This is the large gear of a robot's waist drive. It passes the motor's torque to the hollow input sleeve of the reducer.

Datum: the sleeve's end face, heights away from the reducer.
- Sleeve: recess 80 mm across and 5 mm deep; six M8 threads on a 114 mm circle.
- Pinion: module 2.5, 20 teeth, 20° pressure angle, centre distance 110 mm, teeth from −1 to 21 mm. Its teeth are thinned by 0.03 mm for backlash. The ratio is 3.4 to 1.
- Guide bearing: 80 × 100 × 10 mm, from 24 to 34 mm, inner ring on the gear. It is fitted before the gear is screwed down.
- A fixed tube, 60 mm outside, passes through the middle.
- The housing leaves a radius of 93 mm round the teeth.

Peak torque is 170 N m in both directions, at up to 1,050 rpm in grease. Backlash shows at the tool, so keep it within 0.06 mm. 300 a year.

A ratio of 3.4 to a 20-tooth pinion means 68 teeth, 170 mm on the pitch circle and 175 mm over the tips, inside the 93 mm radius. The peak puts 170 / 0.085 = 2,000 N on the teeth. Over a 20 mm face that is about 90 MPa at the root, modest for case-hardened 16MnCr5.

The blank is turned and drilled, then hobbed and hardened. The bearing seat and the spigot are ground true to the teeth, and the flanks are honed, since hardening distorts them and the backlash is tight.

A 4.5 mm spigot centres the gear in the sleeve. At 79.92 mm across, it would let the gear sit 0.04 mm off centre, which adds up to 2 × 0.04 × tan 20° = 0.03 mm of backlash. With the teeth of gear and pinion thinned by 0.03 mm each, that makes 0.09 mm and misses the 0.06 mm. So the spigot is 79.99 mm across, which leaves 0.005 mm off centre and adds 0.004 mm at most, and the gear's teeth are thinned by only 0.01 mm. With the pinion's 0.03 mm, the backlash stays within 0.044 mm. On the other side, an 86 mm shoulder sets the bearing at 24 mm, on its 80 mm seat. The 66 mm bore clears the fixed tube by 3 mm.

Six counterbores, 9 mm deep, sink the M8 heads. The heads pass the bearing's outer ring by 0.5 mm, so they go in with the bearing fitted.

The model, in CadQuery:

```python
"""Centre gear."""

from math import acos, cos, degrees, pi, radians, sin, tan
import cadquery as cq

LEAD = 0.5  # lead-in chamfer
PLAY = 0.005  # off the radius of the spigot, which centres the teeth
TIGHT = 0.01  # on a shaft that is pressed in
BACKLASH = 0.01  # off the thickness of a tooth; the pinion's teeth lose 0.03
CLEAR = {8: 9}
SINK = {8: 15}
BEARING = {"6816": (80, 100, 10)}


def tight(d):
    """The radius of a seat that is pressed into a bore of this size."""
    return (d + TIGHT) / 2


def polar(r, angle):
    return r * cos(radians(angle)), r * sin(radians(angle))


def flank(module, count, radius, backlash=BACKLASH):
    """Half the angle that a 20 degree involute tooth spans at a radius."""
    involute, base = lambda a: tan(a) - a, module * count / 2 * cos(radians(20))
    return degrees((pi * module / 2 - backlash) / (module * count) + involute(radians(20)) - involute(acos(min(base / radius, 1))))


def teeth(module, count):
    """The outline of a spur gear, with a tooth on +x."""
    pitch = module * count / 2
    root, start, tip = pitch - 1.25 * module, max(pitch - 0.85 * module, pitch * cos(radians(20))), pitch + module
    foot = flank(module, count, start) + degrees(0.3 * module / root)

    outline = cq.Workplane("XY").moveTo(*polar(root, -foot))
    for k in range(count):
        middle = 360 * k / count

        def on(r, way):
            return polar(r, middle + way * flank(module, count, r))

        def fillet(way):
            (a, b), (c, d) = on(root + 0.2 * module, way), polar(root + 0.1 * module, middle + way * foot)
            return 0.75 * a + 0.25 * c, 0.75 * b + 0.25 * d

        if k:
            outline = outline.lineTo(*polar(root, middle - foot))
        outline = (
            outline.threePointArc(fillet(-1), on(start, -1))
            .threePointArc(on((start + tip) / 2, -1), on(tip, -1))
            .lineTo(*on(tip, 1))
            .threePointArc(on((start + tip) / 2, 1), on(start, 1))
            .threePointArc(fillet(1), polar(root, middle + foot))
        )
    return outline.close()


WAIST_MODULE, WAIST_TEETH, WAIST_GEAR_Z, WAIST_GEAR_T = 2.5, (20, 68), 347, 20
WAIST_BEARING_Z = 371
WAIST_RECESS = 80

CENTRE_HUB = WAIST_BEARING_Z - WAIST_GEAR_Z

spigot = cq.Workplane("XY").circle(WAIST_RECESS / 2 - PLAY).extrude(-4.5)
shoulder = cq.Workplane("XY", origin=(0, 0, WAIST_GEAR_T)).circle(43).extrude(CENTRE_HUB - WAIST_GEAR_T)
seat = cq.Workplane("XY", origin=(0, 0, CENTRE_HUB)).circle(tight(BEARING["6816"][0])).extrude(10)

gear = (
    teeth(WAIST_MODULE, WAIST_TEETH[1])
    .extrude(WAIST_GEAR_T)
    .union(spigot)
    .union(shoulder)
    .union(seat)
    .faces(">Z")
    .workplane(origin=(0, 0, 0))
    .hole(2 * 33)
    .faces("<Z or >Z")
    .edges()
    .chamfer(LEAD)
    .copyWorkplane(cq.Workplane("XY", origin=(0, 0, WAIST_GEAR_T)))
    .polarArray(114 / 2, 0, 360, 6)
    .cboreHole(CLEAR[8], SINK[8], 9)
)

result = gear
```
